A gripper's head is made in two halves, and this part closes its front and helps to tie them together. The head's front face is 50 mm wide and 70 mm high, with the seam running up its middle. Measured from the centre of that face, four M4 threads, 8 mm deep, lie at ±18 mm across and ±19 mm up. The gripping arms carry a crossbar that comes within 20 mm of the face when closed, and panels are handled just beyond it, so nothing should stand out to catch them. It faces weld spatter and dust but no air pressure. 800 a year are required.

Spatter lands on this face, so I make it steel rather than aluminium: C45, cut flat by laser and blackened. The outline follows the head, 50 × 70 mm, with 1 mm corners.

Two of its four holes fall on each side of the seam, so the plate bridges the halves. The holes are 4.5 mm, countersunk to 9 mm, and M4 heads lie flush. That countersink is 2.25 mm deep. In 3.42 mm sheet it leaves 1.2 mm of straight hole beneath, so the screws clamp on a full cone. M4 × 10 screws then reach 6.6 mm into the 8 mm threads.

There are no bends, ribs or locating edges, because the screws place it well enough for a cover.

CAD program (build123d, mm):

```python
"""Front plate. Closes the head and ties the shells together at the front."""

from build123d import *

WIDTH, HEIGHT = 50, 70
M4_CLEAR = 4.5
M4_SINK = 9
PLATE_T, PLATE_R, PLATE_GRID = 3.42, 1, (36, 38)  # front plate of 10 gauge sheet


def grid(across, along, centre=(0, 0)):
    """The four corners of a rectangle of holes."""
    return [(centre[0] + i * across / 2, centre[1] + j * along / 2) for i, j in ((-1, -1), (1, -1), (1, 1), (-1, 1))]


with BuildPart() as plate:
    with BuildSketch():
        RectangleRounded(WIDTH, HEIGHT, PLATE_R)
    extrude(amount=PLATE_T)
    with Locations(*[(x, y, PLATE_T) for x, y in grid(*PLATE_GRID)]):
        CounterSinkHole(M4_CLEAR / 2, M4_SINK / 2, counter_sink_angle=90)

result = plate.part
```
